Needed: 20,000 a year of a dark insert that fills a window in the front of a pool cleaner's hood. It should look like a louvred vent but keep leaves out.

Sizes are from the cleaner's middle, floor at z = 0, front toward -y.

- Window corners (x, z): 52.9, 130.8; 116, 130.8; 99.5, 111.5; 75, 110; 70, 105; 27.6, 105, each edge opened by up to 0.2 mm. A bevel opens the outer and lower edges by about 1 mm at the skin.
- The hood's wall is 2.5 mm thick. On the centre line its skin runs from y = -87.4 at z = 93 to -83.8 at z = 131.5, bowed with a radius of 2000 mm below and 1150 above.
- Two bosses inside the hood face down at z = 119, for 2.9 mm screws, at x = 60, y = -69 and x = 90, y = -67.5.
- It goes in from inside the hood and must not stand proud of the skin.
- Sun, chlorine and salt; no load beyond a push of the hand.

Since it goes in from inside, the insert can be a plate that reaches behind the window's edges at the sides and below. Its lugs take a push from outside. ABS suits the sun-facing trim in a UV-stable grade, and moulding gives the bowed shape directly.

The plate is 2 mm thick and follows the hood's inner face with 0.1 mm to spare. Two level ribs at z = 122.5 and 114 stand forward into the window and stop 0.3 mm short of the skin. They narrow toward the front by about 12 degrees a side, which gives the louvred look and an easy release. Behind each rib a groove takes out the thick root that would otherwise sink and show.

Two lugs 1.2 mm thick reach back under the bosses. Their screw slots are open at the tip, so the mould forms them in its own direction of opening. At 2.3 mm the lugs would be thicker than the plate they stand on, and their roots would sink and show between the ribs; 1.2 mm is 60% of the plate. That still bears a hand: 50 N at the window's lower edge, levered over the plate's upper corners, puts some 57 N on each lug, or about 20 MPa where its slot meets the screw (2.9 x 1 mm), half of what ABS stands.

The part in CadQuery (millimetres):

```python
"""Left grille."""

import math
import cadquery as cq

DRAFT = 0.6
SLOPE = math.tan(math.radians(DRAFT))
PLAY = 0.2
WALL = 2.5
CREASE_Z = 131.5
WALL_PLANS = [(93, 136.7, -87.4, 86.3, 2000, 17), (CREASE_Z, 134.5, -83.8, 82.6, 1150, 17)]
GRILLE, GRILLE_RIBS = [(52.9, 130.8), (116, 130.8), (99.5, 111.5), (75, 110), (70, 105), (27.6, 105)], (122.5, 114)
GRILLE_FLANGE = [(49, 129), (55, 129), (55, 130.3), (114.5, 130.3), (113.2, 129), (118, 129), (101, 109), (76.5, 107.5), (71, 102.5), (24, 102.5)]
GRILLE_SCREWS, GRILLE_EAR_Z, EAR = [(60, -69), (90, -67.5)], 119, 1.2  # a lug has 60% of the plate's thickness, so that its root doesn't sink
SCREW = (2.9, 9.5)


def front(x, y, z):
    """A workplane in x and z, whose normal is -y."""
    return cq.Workplane("XZ", origin=(x, y, z))


def rib(x0, x1, z0, z1, start, end, slope=SLOPE):
    """A block along y that narrows by its draft from start to end."""
    w, h, inset = x1 - x0, z1 - z0, 2 * slope * abs(end - start)
    return (
        front((x0 + x1) / 2, start, (z0 + z1) / 2)
        .rect(w, h)
        .workplane(offset=start - end)
        .rect(w - inset, h - inset)
        .loft(ruled=True)
    )


def plan(z, half, fore, aft, bow, corner, t=0.0):
    """A level section of the hood: bowed front and rear, straight sides, round corners."""
    half, fore, aft, bow, corner = half - t, fore + t, aft - t, bow - t, corner - t
    turn = math.asin((half - corner) / (bow - corner))
    inset = bow - (bow - corner) * math.cos(turn)
    # Middle and end of a corner's arc, the latter where the bow begins
    (mx, my), (bx, by) = [
        (half - corner + corner * math.cos(a), corner * math.sin(a) - inset)
        for a in (math.pi / 4 - turn / 2, math.pi / 2 - turn)
    ]
    return (
        cq.Workplane("XY", origin=(0, 0, z))
        .moveTo(half, aft - inset)
        .threePointArc((mx, aft + my), (bx, aft + by))
        .threePointArc((0, aft), (-bx, aft + by))
        .threePointArc((-mx, aft + my), (-half, aft - inset))
        .lineTo(-half, fore + inset)
        .threePointArc((-mx, fore - my), (-bx, fore - by))
        .threePointArc((0, fore), (bx, fore - by))
        .threePointArc((mx, fore - my), (half, fore + inset))
        .close()
        .val()
    )


def fascia(t):
    """The top of the hood's wall, straightened."""
    return cq.Workplane(obj=cq.Solid.makeLoft([plan(*row, t) for row in WALL_PLANS], True))


def window(by):
    """The hood's window, its outline moved outward, drawn through the front wall."""
    return front(0, -60, 0).polyline(GRILLE).close().offset2D(by, "intersection").extrude(35)


def ear(x, y, z, root):
    """A flat lug that runs along y from root, under a boss whose foot is at z; its screw slot is open toward its tip."""
    tip, slot = y + 4.5, SCREW[0] + 2 * PLAY
    lug = rib(x - 5.5, x + 5.5, z - EAR, z + 0.08, root, tip)
    return lug.cut(rib(x - slot / 2 - 0.1, x + slot / 2 + 0.1, z - 4, z + 2, tip + 1, y - slot / 2))


# A bowed plate behind the hood's window
grille = front(0, -60, 0).polyline(GRILLE_FLANGE).close().extrude(35).intersect(fascia(WALL + 0.1))

# Ribs that stand in the window
for z in GRILLE_RIBS:
    bar = rib(-30, 170, z - 3.8, z + 3.8, -72, -88, 0.21)
    grille = grille.union(fascia(0.3).intersect(bar).intersect(window(-0.3)))
grille = grille.cut(fascia(WALL + 2.1))

# The hollows behind the ribs
field = fascia(3.1).intersect(window(-2.4))
for z in GRILLE_RIBS:
    grille = grille.cut(field.intersect(rib(-30, 170, z - 2.1, z + 2.1, -70, -88, 0.09)))

# Screw lugs
for x, y in GRILLE_SCREWS:
    grille = grille.union(ear(x, y, GRILLE_EAR_Z, y - 14).intersect(fascia(WALL + 1)))

result = grille
```
